One plate ties a needle lift's front yoke and rear plate together and stands them on the carriage. From its inner face (x = 0), the carriage's top (y = 0) and the lift screw's height (z = 0), the screw is at x = -20. M4 screws come through the carriage at x = 5.5, z = -20 and -1, with a dowel slot at z = -10.5.

Yoke and rear plate bear on the inner face, undersides at z = -14, with M3 threads at y = 11 and 21, z = -10, and at y = 92.5, z = -9 and 7. The rear plate spans y = 89 to 96; a motor plate bolts to the end there, M3 at x = 5.5, z = -20 and -3. A cable arm hangs at z = -26, M3 at x = 4, y = 25 and 51.

The slider passes up to x = 0 within z = ±5.5, and its wing crosses overhead above z = 2 from y = 19 to 74. A 1 mm sensor flag fits between, held at y = 31 and 38, z = -9.5. Peak: 75 N along +y, away from the carriage, at x = -41. 800 yearly.

Screws enter this plate from five sides, so it has to be thick enough to thread on edge. I mill it from 6061, 9 mm thick and 96 mm long, which leaves 3.5 mm of metal outside the M4 row's centre line.

A ledge 1.5 mm wide at z = -14 carries yoke and rear plate, so both sit at one height before their screws are tight. The inner face is recessed 2 mm above z = -6.5: 1 mm for the flag and 1 mm of air to the slider. A pocket of the same depth below it takes the flag's screwed heel.

The top edge drops to z = 1 between the ends, which lets the wing cross with 1 mm to spare, and rises again at both ends for the joints.

At 75 N the plate bends with about 75 x 46 = 3450 N mm. On the 7 mm left under the recess, less a screw hole, that is 17 MPa. The dowel is pressed in here and bears in the carriage's slot.

The part in FreeCAD (millimetres):

```python
"""Side plate."""

import math
import FreeCAD as App
import Part
from FreeCAD import Vector

PX = Vector(1, 0, 0)
NX = Vector(-1, 0, 0)
PY = Vector(0, 1, 0)
NY = Vector(0, -1, 0)
PZ = Vector(0, 0, 1)
THREADS = {2: (0.4, 2.4, 3.8, 1.5, 4.4), 2.5: (0.45, 2.9, 4.5, 2, 5), 3: (0.5, 3.4, 5.5, 2.5, 6.2), 4: (0.7, 4.5, 7, 3, 7.6)}
LEAD_IN = 0.3
PRESS = 0.03
DOWEL_D, DOWEL_L = 3, 8
FOAM_T, PLATE_T = 3, 3
BEAM_T = 8
BEAM_Y = FOAM_T + PLATE_T
SEAT_Y = BEAM_Y + BEAM_T
POCKET_R = 3.25
RAIL_X = 32
BLOCK_H = 13
LIFT_X, LIFT_Z = -34, 40
CARRIAGE_AT = Vector(RAIL_X, SEAT_Y + BLOCK_H, LIFT_Z)
CARRIAGE_T = 6
LIFT_W = 40
LIFT_BOTTOM = -14
LIFT_TOP = 8
REAR_AT = Vector(LIFT_X, 122, LIFT_Z)
YOKE_STEP = -6
YOKE_SCREWS = [(17, -10), (27, -10)]
REAR_T, REAR_SCREWS = 7, (-9, 7)
SIDE_AT = Vector(LIFT_X + LIFT_W / 2, CARRIAGE_AT.y + CARRIAGE_T, LIFT_Z)
SIDE_T, SIDE_BOTTOM, SIDE_TOPS, SIDE_STEP, SIDE_HEAD = 9, -26, (1, 12), 1.5, 14
SIDE_ROOM, SIDE_FLOOR = 2, YOKE_STEP - 0.5  # a recess for the slider's lug and the lift vane
SIDE_L = REAR_AT.y + REAR_T - SIDE_AT.y
SIDE_ROW, SIDE_SCREWS, SIDE_DOWEL, SIDE_END_SCREWS = 5.5, (-20, -1), -10.5, (-20, -3)
RIBBON_ARM_AT = Vector(SIDE_AT.x, 68, LIFT_Z + SIDE_BOTTOM)  # the back of its wall and the top of its tray
TRAY_SCREWS = [(4, -10), (4, 16)]
VANE_HEEL_Y, VANE_HEEL_Z, VANE_SCREWS = (26.5, 42.5), (-13, 0.5), [(31, -9.5), (38, -9.5)]


def holes(d, at, way, depth, mouth, drill=0, drilled=0):
    """Cutters for like holes: their size, their mouths, the way into the metal, their depth,
    the diameter of the chamfer, and the size and depth of the drill if they are blind."""
    cutters = []
    for p in at:
        p = Vector(*p)
        cutters.append(Part.makeCylinder(d / 2, depth, p, way))
        cutters.append(Part.makeCone(mouth / 2, 0, mouth / 2, p, way))
        if drill:
            cutters.append(Part.makeCylinder(drill / 2, drilled, p, way))
            cutters.append(Part.makeCone(drill / 2, 0, drill / 2 * math.tan(math.radians(20)), p + way * drilled, way))
    return cutters


def tapped(m, at, way, depth, blind=True):
    pitch = THREADS[m][0]
    if blind:
        return holes(m, at, way, depth, m + 0.4, round(m - pitch, 2), depth + 3 * pitch)
    return holes(m, at, way, depth, m + 0.4)


def reamed(d, at, way, depth):
    return holes(d, at, way, depth, round(d + 2 * LEAD_IN, 1), round(max(0.955 * d, d - 0.2), 1), depth + 1)


def clearance(m, at, way, depth):
    d = THREADS[m][1]
    return holes(d, at, way, depth, d + 0.4)


def outline(*corners):
    """A face in the YZ plane through square corners (y, z) or (y, z, radius)."""
    points = [Vector(0, c[0], c[1]) for c in corners]
    bends = []
    for i, c in enumerate(corners):
        p = points[i]
        radius = c[2] if len(c) == 3 else 0
        back = (points[i - 1] - p).normalize()
        ahead = (points[(i + 1) % len(points)] - p).normalize()
        middle = p + (back + ahead) * (radius * (1 - math.sqrt(0.5)))
        bends.append((p + back * radius, middle, p + ahead * radius, radius))
    edges = []
    for i, (start, middle, stop, radius) in enumerate(bends):
        edges.append(Part.LineSegment(bends[i - 1][2], start).toShape())
        if radius:
            edges.append(Part.Arc(start, middle, stop).toShape())
    return Part.Face(Part.Wire(edges))


SIDE_HOLES = {
    "yoke": clearance(3, [(SIDE_T, y - CARRIAGE_T, z) for y, z in YOKE_SCREWS], NX, SIDE_T),
    "rear plate": clearance(3, [(SIDE_T, SIDE_L - REAR_T / 2, z) for z in REAR_SCREWS], NX, SIDE_T),
    "lift vane": tapped(2.5, [(SIDE_ROOM, y, z) for y, z in VANE_SCREWS], PX, SIDE_T - SIDE_ROOM, False),
    "ribbon arm": tapped(3, [tuple(RIBBON_ARM_AT - SIDE_AT + Vector(x, y, 0)) for x, y in TRAY_SCREWS], PZ, 6),
    "carriage": tapped(4, [(SIDE_ROW, 0, z) for z in SIDE_SCREWS], PY, 7.5),
    "dowel": reamed(DOWEL_D - PRESS, [(SIDE_ROW, 0, SIDE_DOWEL)], PY, DOWEL_L / 2),
    "motor plate": tapped(3, [(SIDE_ROW, SIDE_L, z) for z in SIDE_END_SCREWS], NY, 7.5)}

low, high = SIDE_TOPS
end, near, far, deep = SIDE_L - REAR_T, VANE_HEEL_Y[0] - 0.5, VANE_HEEL_Y[1] + 0.5, VANE_HEEL_Z[0] - 0.5
side = outline((0, SIDE_BOTTOM), (SIDE_L, SIDE_BOTTOM), (SIDE_L, high), (end - 1, high, 1), (end - 1, low, 3.5),
               (SIDE_HEAD, low, 3.5), (SIDE_HEAD, LIFT_TOP, 2), (0, LIFT_TOP)).extrude(PX * SIDE_T)
ledge = Part.makeBox(SIDE_STEP, SIDE_L, LIFT_BOTTOM - SIDE_BOTTOM, Vector(-SIDE_STEP, 0, SIDE_BOTTOM))  # ledge for yoke and rear plate
side = side.fuse(ledge).removeSplitter()
recess = outline((0, SIDE_FLOOR), (near, SIDE_FLOOR), (near, deep, POCKET_R), (far, deep, POCKET_R), (far, SIDE_FLOOR),
                 (end, SIDE_FLOOR, POCKET_R), (end, high), (0, high)).extrude(PX * SIDE_ROOM)
side = side.cut(recess)
for cutters in SIDE_HOLES.values():
    for cutter in cutters:
        side = side.cut(cutter)

result = side.removeSplitter()
Part.show(result)
```
